This is the fixed toothed ring of a 100:1 strain wave gear, and it also mounts the whole actuator, 1,200 times a year, in a wall with a 72 H7 bore and six M5 screws on an 82 mm circle, fitted from either side. From the face that meets the wall, a bearing ring of 70 mm diameter with a 56 mm socket 3 mm deep seats 11.5 mm ahead, held by twelve M3 screws on a 64 mm circle; the motor's shield, with a 56 mm socket 3.5 mm deep, seats 10 mm behind, held by six M4 screws on the 82 mm circle with their heads below the wall face. Inside, a steel cup with 200 teeth of module 0.25, entering from the front and with its rim 13 mm behind the wall face, is bent outward 0.25 mm at two places and passes 82 Nm peak, while a 1,000 N side load acts 108 mm ahead of the wall.

Bent out by 0.25 mm, the cup meshes with 202 teeth of the same module. Ring and mounting flange are one piece, so the 82 Nm reach the wall without another joint.

Ductile iron is chosen because its graphite keeps the steel cup from galling. The blank is turned from hollow bar and the teeth are broached. Their roots lie at 51.0 mm, inside the 52 mm throat, so the broach passes right through.

The teeth are 11 mm wide and rise from nothing over the first 2 mm, where the cup enters. Ahead of them the bore widens to 58 mm for grease, with 1.5 mm left to the M3 threads.

At the bearing joint the side load's lever is 96.5 mm, so the worst screw sees 4 × 96.5 / (12 × 0.064) = 503 N.

On the 82 mm circle M5 threads, M4 counterbores and 5.5 mm holes follow each other at 15°, 15° and 30°. Both spigots are ground.

The part in build123d (millimetres):

```python
"""Circular spline. z = 0 is the face on which the bearing ring seats, 11.5 mm ahead of the wall face; z points toward the motor."""

from math import copysign, cos, pi, radians, sin, tan
from build123d import *

def C(size):
    return "chamfer", size


PITCH = {2.5: 0.45, 3: 0.5, 4: 0.7, 5: 0.8, 6: 1}  # ISO metric coarse
CLEAR = {2.5: 2.7, 3: 3.4, 4: 4.5, 5: 5.5}  # clearance holes
mouth = 0.25
slip = 0.02  # comes off the male side of the inner pilots and seats
flange_d = 93
pilot_d = 72
nose_d = 70
front_pilot_d = 56
bearing_holes = (64, 12, 0)
module = 0.25
ring_teeth = 202
pressure_angle = 30
addendum, root_radius = 0.7 * module, 0.4 * module
ring_tip_d = module * ring_teeth - 2 * addendum
ring_lead_d, ring_lead_l = 51.2, 2  # the ring's teeth rise from nothing at the end where the cup enters
nose_l, pilot_l, flange_t, spline_spigot_l = 5.5, 6, 10, 2.7
flange_front = nose_l + pilot_l
flange_rear = flange_front + flange_t
spline_l, ring_teeth_w = flange_rear + 3, 11
throat_d, grease_room_d, grease_room_from = 52, 58, 4
bolt_circle = 82
mount_threads, motor_holes, mount_holes = (bolt_circle, 6, 0), (bolt_circle, 6, 15), (bolt_circle, 6, 30)
motor_bore, motor_sunk = 9, 7.5
bearing_deep = 8.5
spline_outside = [(front_pilot_d - slip, -spline_spigot_l, C(0.4)), (front_pilot_d - slip, 0), (nose_d, 0, C(0.2)), (nose_d, nose_l), (pilot_d, nose_l + 1),
                  (pilot_d, flange_front), (flange_d, flange_front, C(0.5)), (flange_d, flange_rear, C(0.3)),
                  (front_pilot_d - slip, flange_rear), (front_pilot_d - slip, spline_l, C(0.4))]
spline_inside = [(throat_d, -spline_spigot_l, C(0.3)), (throat_d, 1), (grease_room_d, grease_room_from), (grease_room_d, spline_l - ring_teeth_w),
                 (ring_lead_d, spline_l - ring_teeth_w), (ring_tip_d, spline_l - ring_teeth_w + ring_lead_l), (ring_tip_d, spline_l)]
FROM_FRONT, FROM_REAR = Rot(180, 0, 0), Rot(0, 0, 0)


def cornered(points):
    """A closed outline with its corners cut. For each point: its ends, as (diameter, z, radius of the arc that leads there or 0)."""
    flat = [Vector(d / 2, z) for d, z, *_ in points]
    ends = []
    for k, point in enumerate(points):
        if len(point) == 2:
            ends.append([(*point, 0)])
            continue
        kind, size = point[2]
        back, on = (flat[k - 1] - flat[k]).normalized(), (flat[(k + 1) % len(flat)] - flat[k]).normalized()
        leg = size if kind == "chamfer" else size / tan(radians(back.get_angle(on)) / 2)
        first, last = flat[k] + back * leg, flat[k] + on * leg
        ends.append([(2 * first.X, first.Y, 0), (2 * last.X, last.Y, 0 if kind == "chamfer" else copysign(size, back.cross(on).Z))])
    return ends


def section(outside, inside):
    """Half the section of a turned piece, with its chamfers and radii."""
    points = [(d / 2, z, radius) for ends in cornered(outside + inside[::-1]) for d, z, radius in ends]
    with BuildSketch() as half:
        with BuildLine():
            for start, end in zip(points, points[1:] + points[:1]):
                RadiusArc(start[:2], end[:2], end[2]) if end[2] else Line(start[:2], end[:2])
        make_face()
    return Plane.XZ * half.sketch


def spots(circle, z=0, facing=FROM_REAR):
    """The places of a hole circle in the plane z."""
    pcd, count, first = circle
    return [Rot(0, 0, first + 360 * k / count) * Pos(pcd / 2, 0, z) * facing for k in range(count)]


def core(d):
    """The tap drill of a metric thread."""
    return d - PITCH[d]


def drilled(d, deep):
    """How deep the tap drill goes for a blind thread."""
    return deep + 2 * PITCH[d]


def blind_thread(d, deep):
    Hole(d / 2, deep)
    Hole(core(d) / 2, drilled(d, deep))


def chamfered_hole(d, deep=None, size=mouth):
    CounterSinkHole(d / 2, d / 2 + size, deep, counter_sink_angle=90)


def tooth_space(teeth, way):
    """One space about the x axis, open toward the axis (way 1) or away from it (way -1): mouth, foot of the flank, bottom, foot, mouth."""
    lean, pitch_r, over = radians(pressure_angle), module * teeth / 2, addendum + 0.1
    centre = pi * module / 4 / tan(lean) - root_radius / sin(lean)
    flank = [(pitch_r - way * over, pi * module / 4 + over * tan(lean)), (pitch_r + way * (centre + root_radius * sin(lean)), root_radius * cos(lean))]
    return [*flank, (pitch_r + way * (centre + root_radius), 0), *[(x, -y) for x, y in flank[::-1]]]


def tooth_space_sketch(teeth, way):
    points = tooth_space(teeth, way)
    with BuildSketch() as space:
        with BuildLine():
            Polyline(points[3], points[4], points[0], points[1])
            ThreePointArc(*points[1:4])
        make_face()
    return space.sketch


with BuildPart() as spline:
    revolve(section(spline_outside, spline_inside), Axis.Z)
    with BuildSketch(Plane.XY.offset(spline_l - ring_teeth_w)):
        with PolarLocations(0, ring_teeth):
            add(tooth_space_sketch(ring_teeth, 1))
    extrude(amount=ring_teeth_w, mode=Mode.SUBTRACT)
    with Locations(spots(bearing_holes, 0, FROM_FRONT)):
        blind_thread(3, bearing_deep)
    with Locations(spots(mount_threads)):
        Hole(5 / 2)
    with Locations(spots(mount_holes, flange_front, FROM_FRONT)):
        chamfered_hole(CLEAR[5])
    with Locations(spots(motor_holes, flange_front, FROM_FRONT)):
        Hole(CLEAR[4] / 2)
        chamfered_hole(motor_bore, motor_sunk)

result = spline.part
```
